- Two per leg, 8,000 a year, one in each cheek of a cast aluminium shin frame. Each carries one end of the pin on which a hydraulic damper swings, and keeps the damper in the middle.
- Datum: centre of the pin; distances outward along its axis, mm.
- Damper eye: reaches to 7.0 and needs a little side play. Its 14 bore is chamfered to 15 at the mouth; the flat face runs from there to 20 across.
- Pin: 11.96 diameter, ends at 24, with an M5 thread in its end.
- Frame boss: from 19 to 26.5, 23 across. It will be bored to suit, up to 17. Its outer face has a 19 spot face.
- Nothing may stand out beyond 31.
- Load: the damper pushes across the pin with 6.65 kN, so 3.3 kN per side. The casting is the soft partner.
- Fitted from outside after the damper is in place.

The insert is a flanged bush turned in 7075-T6, with seat and bore cut in one chucking so that they run true to each other.

It is 16.96 mm outside for a 17 mm bore. Over the 7.5 mm boss, 3.3 kN gives 3,300 / (17 x 7.5) = 26 MPa on average on the casting; the bare pin would give 37. The 12 mm bore holds the pin from 7.2 to 24, so the pin is backed almost up to the damper eye. The inner end at 7.2, flat out to 16 mm, stops the eye's face after 0.2 mm. An insert 15 mm across could not meet that face, as the chamfered mouth of the eye's bore is just as wide: the damper would drift 0.7 mm to each side, until the insert's end wedged in that chamfer.

An 18.8 mm flange, 2 thick, stops against the spot face. Beyond the pin's end a 2.4 mm wall with a 5.5 mm hole takes an M5 screw into the pin. Tightening both screws draws the two flanges onto the frame and fixes the pin endwise. With the bore's floor at 24, level with the pin's end, a pin slightly too long would take the clamping and leave the flanges loose. So the bore goes to 24.1: the flanges seat first, and the pin keeps the cheeks from being drawn in by more than 0.1 mm each, so the eye keeps at least 0.1 of its 0.2 mm of play. A 10 mm recess, 2 deep, takes most of the screw's head.

The model, in build123d:

```python
"""Pivot insert."""

from build123d import *

LEAD = 0.5  # lead-in chamfer
PLAY = 0.04  # running fits, off the shaft
PIVOT_FACE = 26.5
INSERT_D, INSERT_FLANGE_D, INSERT_OUT, INSERT_RECESS_D, INSERT_HOLE = 17, 18.8, 28.5, 10, 5.5  # wide enough to meet the damper eye's face round its chamfered bore
FORK_W = 14.4
LOWER_PIN_D = 12
LOWER_PIN_END = 24
INSERT_FLOOR = LOWER_PIN_END + 0.1  # clear of the pin's end, so that the flanges seat first
INSERT_OUTSIDE = [(INSERT_D / 2 - LEAD, FORK_W / 2), ((INSERT_D - PLAY) / 2, FORK_W / 2 + LEAD), ((INSERT_D - PLAY) / 2, PIVOT_FACE), (INSERT_FLANGE_D / 2, PIVOT_FACE),
                  (INSERT_FLANGE_D / 2, INSERT_OUT - LEAD), (INSERT_FLANGE_D / 2 - LEAD, INSERT_OUT)]
INSERT_RECESS = [(INSERT_RECESS_D / 2, INSERT_OUT), (INSERT_RECESS_D / 2, PIVOT_FACE), (INSERT_HOLE / 2, PIVOT_FACE)]
INSERT_BORE = [(LOWER_PIN_D / 2, INSERT_FLOOR), (LOWER_PIN_D / 2, FORK_W / 2 + 0.3), (LOWER_PIN_D / 2 + 0.3, FORK_W / 2)]


def half_section(*points):
    """The section of a turned piece, to revolve about Z."""
    with BuildSketch(Plane.XZ) as sketch:
        with BuildLine():
            for start, end in zip(points, (*points[1:], points[0])):
                if len(end) == 3:
                    RadiusArc(start[:2], end[:2], end[2])
                else:
                    Line(start[:2], end)
        make_face()
    return sketch.sketch


with BuildPart() as piece:
    revolve(half_section(*INSERT_OUTSIDE, *INSERT_RECESS, (INSERT_HOLE / 2, INSERT_FLOOR), *INSERT_BORE), Axis.Z)

result = piece.part
```
